- Job: close the lower end of a tripod's upright tube, and stop a sleeve that slides on the outside of that tube.
- Datum: the tube's lower end face, height 0. The tube is 60 mm outside and 57 mm inside. It may be cross-drilled in its last 15 mm.
- The sleeve has a 60.4 mm bore and is 68 mm outside, with edges broken by 0.5 mm inside and 1.5 mm outside. It must stop with its lower edge at height 0.
- Inside the tube, a sliding inner column comes down to height 15 mm.
- The floor is 108 mm below the datum.
- Load: up to 100 N downward, when the sleeve is pushed home by hand.
- Rain that runs down inside the tube must get out.
- 100 a year.

The cap needs a rim outside the tube, a plug inside it and a way out for water. All of that is round, so it is turned from aluminium bar and anodised for the rain.

The rim is 64 mm across and 3 mm thick. It stands 2 mm proud of the tube all round, and the sleeve's flat edge, which starts at 61.4 mm, lands on it. Its lower corner has a 1 mm chamfer.

The plug is 56.8 mm, 0.2 mm under the bore, and 12 mm long, so it stays 3 mm short of the inner column. It is hollowed to a 2 mm wall, which saves weight and lets water reach the 6 mm drain in the middle.

A 5 mm cross hole halfway up the plug takes a spring pin through tube and cap. The pin carries the sleeve's push and can be driven out, where glue alone would shut the column for good.

CAD program (FreeCAD, mm):

```python
"""Column cap. Closes the outer column but for a drain and stops the sleeve that slides on it"""

import FreeCAD as App
import Part
from FreeCAD import Vector

SLIP = 0.2
LEAD_IN = 0.5
COLUMN = (60, 1.5)
CAP_D, CAP_T, CAP_PLUG, CAP_PIN, DRAIN_D = 64, 3, 12, 5, 6
Y = Vector(0, 1, 0)


def bore_of(tube):
    return tube[0] - 2 * tube[1]


def half_section(*corners):
    """Half the section of a turned piece from (diameter, z) corners; a third figure is a chamfer."""
    points = [Vector(c[0] / 2, 0, c[1]) for c in corners]
    outline = []
    for i, c in enumerate(corners):
        if len(c) == 3:
            for neighbour in (points[i - 1], points[(i + 1) % len(points)]):
                outline.append(points[i] + (neighbour - points[i]).normalize() * c[2])
        else:
            outline.append(points[i])
    return Part.Face(Part.makePolygon(outline + [outline[0]]))


def cross_hole(spot, along, d, width):
    return Part.makeCylinder(d / 2, 2 * width, spot - along * width, along)


plug = bore_of(COLUMN) - SLIP
section = half_section((DRAIN_D, -CAP_T), (CAP_D, -CAP_T, 1), (CAP_D, 0), (plug, 0), (plug, CAP_PLUG, LEAD_IN), (plug - 4, CAP_PLUG), (plug - 4, 0),
    (DRAIN_D, 0))
cap = section.revolve(Vector(0, 0, 0), Vector(0, 0, 1), 360)
cap = cap.cut(cross_hole(Vector(0, 0, CAP_PLUG / 2), Y, CAP_PIN, plug))

result = cap
Part.show(result)
```
